Beyond a drone's motor mount, the housing above overhangs and is open underneath; this part closes that gap and holds the position light's clear guide, 9 mm wide and 4 high behind its head of 11.4 x 6.4 mm, which rests on this part's front, and tapering inward from there by 0.55° a side. Measured from the motor's axis and down from the housing's underside, the housing is 24 mm wide and ends at 42.5, the mount offers a flat from 0 to 13 down, which leans inward by 1° from 34.2 near its top to 34.0 and is slotted from 7 down to let the guide in, and the guide points outward, centred 9.3 down. The motor's rotor spins at a radius of 33.5 from 17 to 38.5 down and must never be touched. Loads are wind and handling, and 80,000 are wanted a year.

With almost no load, the tight place is the gap to the spinning rotor. I make a thin box, 8.2 mm deep and 24 wide, whose back is bonded to the mount's flat. The back leans outward by 1° as it goes down. It therefore starts 0.1 mm from the flat, for adhesive, and is 1.1 mm from the rotor where that begins. As the flat leans the other way, the gap widens to 0.5 mm at the flat's lower edge. The adhesive must fill this wedge, and the cover's rim must be held up against the housing while it sets: pressed flush to the flat, the back would tip to about 0.1 mm from the rotor.

The box is moulded in polycarbonate with 1.4 mm walls. It is open at the top, where the housing closes it, so one core forms the inside and the same 1° lets it go. It is 38 mm tall, with 5 mm outer corners.

A slide cores the guide's way straight through front and back. The hole is 9.1 x 4.1 mm in front and tapers with the guide to 8.9 x 3.9 at the back, which leaves a thin gap for adhesive and supports the guide at two walls.

The part in CadQuery (millimetres):

```python
"""Lamp cover. The origin is on the motor's axis, 18 above the housing's underside; x points outward and z up."""

import cadquery as cq

RIB_DRAFT = 0.55
DISH_TOP = -18
POST_X = 27
POST_L = 31
POST_W = 24
LAMP_X, LAMP_H = 34.3, 38
GUIDE = (9, 4, 1)
GUIDE_Z = -27.3

GUIDE_FACE = cq.Plane((POST_X + POST_L / 2 - 0.12, 0, GUIDE_Z), (0, 1, 0), (-1, 0, 0))


def lamp_cover_form(inset):
    tip = POST_X + POST_L / 2
    plan = (
        cq.Sketch()
        .rect(tip - LAMP_X - 2 * inset, POST_W - 2 * inset)
        .vertices(">X")
        .fillet(5 - inset)
        .reset()
    )
    top = cq.Plane(((tip + LAMP_X) / 2, 0, DISH_TOP), (1, 0, 0), (0, 0, -1))
    return cq.Workplane(top).placeSketch(plan).extrude(LAMP_H - inset, taper=1)


guide = cq.Sketch().rect(GUIDE[0] + 0.1, GUIDE[1] + 0.1).vertices().fillet(GUIDE[2]).reset()
guide_pocket = (
    cq.Workplane(GUIDE_FACE)
    .workplane(offset=-1)
    .placeSketch(guide)
    .extrude(12, taper=RIB_DRAFT)
)

cover = (
    lamp_cover_form(0)
    .faces("<Z")
    .chamfer(0.6)
    .cut(lamp_cover_form(1.4))
    .cut(guide_pocket)
)

result = cover
```
